This leg joins the measuring machine's driven saddle to its beam. Set x = 0 on the saddle's left screw row, y = 0 mid-saddle, z = 0 on its ribs.

- Saddle: two ribs, 16 wide and 320 long, at x = 0 and 120. Clearance holes for M6 at y ±130 on both; 5 mm dowels at x = 120, y ±90.
- Beam plate at z = 498: M8 screws at x = 27 and 72, y ±40; 5 mm dowels at x = 50, y ±40.
- Cables rise on the left through a 44 mm gap in the rib. A sheet cover hides them, held by M4 screws on front and rear flanks, 107 up at x = 93 and 430 up at x = 91.
- The carriage sweeps to x = 149, down to 18 below the leg's top.

The leg carries 400 N, and at full acceleration 100 N along y at the top with 55 N m of twist. Stiffness matters more than strength. Dry room, 20 °C. We need 300 a year.

Twist governs. At the narrow top, an open channel with these walls has a torsion constant of about 0.11 million mm⁴; closed all round, with the cable groove let into it, it has about 12 million, less what the core windows cost. So the leg is a closed box, and at 300 a year I sand cast it in A356 over one core.

It tapers from 340 mm at the foot, which covers the saddle's ribs, to 124 mm at the beam. Walls are 7 mm on the left, 10 mm on the right and about 9 mm on the flanks, with two cross ribs. The cables lie in a groove 44 mm wide and 20 mm deep. Three 32 × 100 mm windows in its floor support the core and let the sand out, and the cover hides them.

The ends are 24 and 28 mm thick, enough for blind M6 and M8 threads. They are cast with 5.5 mm of stock at the left face, which the draft narrows to 2.6 mm at the right, and milled. At the foot one dowel has a reamed hole and the other a slot, so their pitch need not be exact.

The part in FreeCAD (millimetres):

```python
"""Driven leg. The origin here lies at x = 77, y = 0, z = -60 of the brief; the axes point the same way."""

import math
import FreeCAD as App
import Part
from FreeCAD import Vector

X, Y, Z = Vector(1, 0, 0), Vector(0, 1, 0), Vector(0, 0, 1)
BOTH = (-1, 1)
BRIDGE_Y = 40
SHEET = 1.5
RAIL_X = -295
RAIL_TOP = 800
SADDLE = Vector(RAIL_X, BRIDGE_Y, RAIL_TOP)
RIB_X = (-77, 43)
RIB_TOP = 60
CABLE_GAP = 44
LEG_SCREW_SEAT = (11, 49)
LEG_X, LEG_Z, LEG_HALF = (-84, 54), (RIB_TOP, 558), (170, 62)
LEG_DRAFT, LEG_STOCK, LEG_WALL, LEG_WEB, LEG_EDGE_R = 1.2, 5.5, 7, 10, 6
LEG_POCKETS, POCKET_DRAFT, POCKET_R, CABLE_GROOVE = ((84, 229), (235, 378), (384, 530)), 1.5, 14, 20
CORE_WINDOW = (32, 100)
BEAM_Z = 1370
BEAM = Vector(0, BRIDGE_Y, BEAM_Z)
BEAM_WALL = 8
OUTRIGGER_T = 12
DOWEL_D = 5
DOWEL_SLOT = (DOWEL_D + 0.02, 1)                      # width and stretch of the slot for a pair's second dowel
PITCH = {3: 0.5, 4: 0.7, 5: 0.8, 6: 1, 8: 1.25, 12: 1.75}


def about(size, centre=0):
    return centre - size / 2, centre + size / 2


def grown(span, by):
    return span[0] - by, span[1] + by


def tan(angle):
    return math.tan(math.radians(angle))


def block(x, y, z):
    return Part.makeBox(x[1] - x[0], y[1] - y[0], z[1] - z[0], Vector(x[0], y[0], z[0]))


def rod(at, way, d, span):
    return Part.makeCylinder(d / 2, max(span) - min(span), at + way * min(span), way)


def outline(axis, corners, level):
    """A polygon across "x" (y, z) or "z" (x, y); a third number rounds that corner."""
    points = [Vector(level, c[0], c[1]) if axis == "x" else Vector(c[0], c[1], level) for c in corners]
    ends, arcs = [], []
    for i, corner in enumerate(points):
        radius = corners[i][2] if len(corners[i]) == 3 else 0
        if not radius:
            ends.append((corner, corner))
            arcs.append(None)
            continue
        back = (points[i - 1] - corner).normalize()
        ahead = (points[(i + 1) % len(points)] - corner).normalize()
        half = back.getAngle(ahead) / 2
        reach = radius / math.tan(half)
        start, end = corner + back * reach, corner + ahead * reach
        middle = corner + (back + ahead).normalize() * (radius / math.sin(half) - radius)
        ends.append((start, end))
        arcs.append(Part.Arc(start, middle, end).toShape())
    edges = []
    for i, arc in enumerate(arcs):
        if arc:
            edges.append(arc)
        edges.append(Part.LineSegment(ends[i][1], ends[(i + 1) % len(ends)][0]).toShape())
    return Part.Wire(edges)


def rectangle(u, v, r=0):
    return [(u[i], v[j], r) for i, j in ((0, 0), (1, 0), (1, 1), (0, 1))]


def prism(axis, corners, span):
    """Extrudes an outline along "x" (y, z) or "z" (x, y)."""
    way = X if axis == "x" else Z
    return Part.Face(outline(axis, corners, span[0])).extrude(way * (span[1] - span[0]))


def slot(at, d, stretch, span):
    """A slot that lies along y."""
    r, h = d / 2, stretch / 2
    base = at + Z * span[0]
    a, b = base + Vector(r, -h, 0), base + Vector(r, h, 0)
    c, e = base + Vector(-r, h, 0), base + Vector(-r, -h, 0)
    wire = Part.Wire([
        Part.LineSegment(a, b).toShape(),
        Part.Arc(b, base + Vector(0, h + r, 0), c).toShape(),
        Part.LineSegment(c, e).toShape(),
        Part.Arc(e, base + Vector(0, -h - r, 0), a).toShape(),
    ])
    return Part.Face(wire).extrude(Z * (span[1] - span[0]))


def hole_and_slot(dowels, span):
    """Takes a pair of dowels: the first in a reamed hole, the second in a slot that points at it."""
    first, second = dowels
    return [rod(first, Z, DOWEL_D, span), slot(second, *DOWEL_SLOT, span)]


def tap(screws, through=0):
    """Tapped holes: blind, or through a wall of that thickness."""
    d, length, grip, seats = screws
    depth = grip + through + 0.5 if through else math.ceil(length + 3.5 * PITCH[d])
    return [rod(at, way, d, (-depth, 0.5 - grip)) for at, way in seats]


# Screws: diameter, length, grip, and seats under the heads with the way that they look
LEG_SCREWS = (6, 25, RIB_TOP - LEG_SCREW_SEAT[1], [(Vector(x, s * 130, LEG_SCREW_SEAT[1]), -Z) for x in RIB_X for s in BOTH])
LEG_DOWELS, LEG_DOWEL_DEPTH = [Vector(RIB_X[1], s * 90, RIB_TOP - 8) for s in BOTH], 11
LEG_LEAN = math.degrees(math.atan2(LEG_HALF[0] - LEG_HALF[1], LEG_Z[1] - LEG_Z[0]))


def leg_half(z):
    return LEG_HALF[0] - (z - LEG_Z[0]) * tan(LEG_LEAN)


def leg_flank(s, along, up):
    """A seat on the leg's front (-1) or rear flank, measured from the foot of its rim, and the way out of the casting."""
    lean, draft = math.radians(LEG_LEAN), math.radians(LEG_DRAFT)
    way = Vector(math.sin(draft), s * math.cos(draft) * math.cos(lean), math.cos(draft) * math.sin(lean))
    level = (way.cross(Z) * s).normalize()
    rise = level.cross(way) * s
    return Vector(LEG_X[0], s * LEG_HALF[0], LEG_Z[0]) + level * along + rise * up + way * SHEET, way


LEG_COVER_SCREWS = (4, 8, SHEET, [leg_flank(s, 100, up) for s in BOTH for up in (110, 440)])
BEAM_FROM_SADDLE = BEAM - SADDLE
LEFT_BEAM_SCREWS = (8, 35, BEAM_WALL + OUTRIGGER_T,
                    [(BEAM_FROM_SADDLE + Vector(x, s * 40, BEAM_WALL), Z) for x in (-345, -300) for s in BOTH])
BEAM_DOWELS = [Vector(-322, s * 40, BEAM_WALL - 30) for s in BOTH]


def leg_outline(x, z, inset, r=0):
    corners = [(s * (leg_half(height) - inset), height, r) for s, height in ((-1, z[0]), (1, z[0]), (1, z[1]), (-1, z[1]))]
    return outline("x", corners, x)


def leg_taper(x, z, inset, draft, r=0):
    """The leg's outline, drawn in by the draft on all four sides from the first x to the second."""
    shrink = (x[1] - x[0]) * tan(draft)
    far = leg_outline(x[1], grown(z, -shrink), inset + shrink / math.cos(math.radians(LEG_LEAN)), r - shrink if r else 0)
    return Part.makeLoft([leg_outline(x[0], z, inset, r), far], True, True)


def leg_envelope():
    envelope = leg_taper(LEG_X, grown(LEG_Z, LEG_STOCK), 0, LEG_DRAFT)
    rim = [e for e in envelope.Edges if abs(e.CenterOfMass.x - LEG_X[1]) < 0.05]
    return envelope.makeFillet(LEG_EDGE_R, sorted(rim, key=lambda e: e.Length)[-2:])


def leg_hollows():
    ends = (LEG_X[0] + LEG_WALL, LEG_X[1] - LEG_WEB)
    ridge = prism("z", rectangle((LEG_X[0] - 10, LEG_X[0] + CABLE_GROOVE + LEG_WALL), about(CABLE_GAP + 2 * LEG_WALL), 8), LEG_Z)
    hollows = []
    for z in LEG_POCKETS:
        hollow = leg_taper(ends, z, LEG_WALL + 2, POCKET_DRAFT, POCKET_R)
        for x in ends:
            hollow = hollow.makeFillet(5, [e for e in hollow.Edges if abs(e.CenterOfMass.x - x) < 0.05])
        hollows.append(hollow.cut(ridge))
    return hollows


def leg_casting():
    """As it leaves the sand: a ribbed box, closed all round against twist, with a cable groove up its left side and stock on foot and top."""
    casting = leg_envelope()
    for hollow in leg_hollows():
        casting = casting.cut(hollow)
    mouth, floor = CABLE_GAP / 2, CABLE_GAP / 2 - CABLE_GROOVE * tan(3)
    casting = casting.cut(prism("z", [(LEG_X[0], -mouth), (LEG_X[0] + CABLE_GROOVE, -floor, 4),
                                      (LEG_X[0] + CABLE_GROOVE, floor, 4), (LEG_X[0], mouth)], grown(LEG_Z, LEG_STOCK)))
    for z in LEG_POCKETS:                             # the core stands in these, and its sand leaves by them
        casting = casting.cut(prism("x", rectangle(about(CORE_WINDOW[0]), about(CORE_WINDOW[1], sum(z) / 2), 12),
                                    (LEG_X[0], LEG_X[0] + 2 * CABLE_GROOVE)))
    return casting


leg = leg_casting().common(block(grown(LEG_X, 1), about(3 * LEG_HALF[0]), LEG_Z))
holes = tap(LEG_SCREWS) + tap(LEFT_BEAM_SCREWS)
holes += hole_and_slot(LEG_DOWELS, (8, 8 + LEG_DOWEL_DEPTH))
holes += [rod(BEAM_FROM_SADDLE + at, Z, DOWEL_D, (-3, 10)) for at in BEAM_DOWELS]
holes += tap(LEG_COVER_SCREWS, 16)
for hole in holes:
    leg = leg.cut(hole)

result = leg.removeSplitter()
Part.show(result)
```
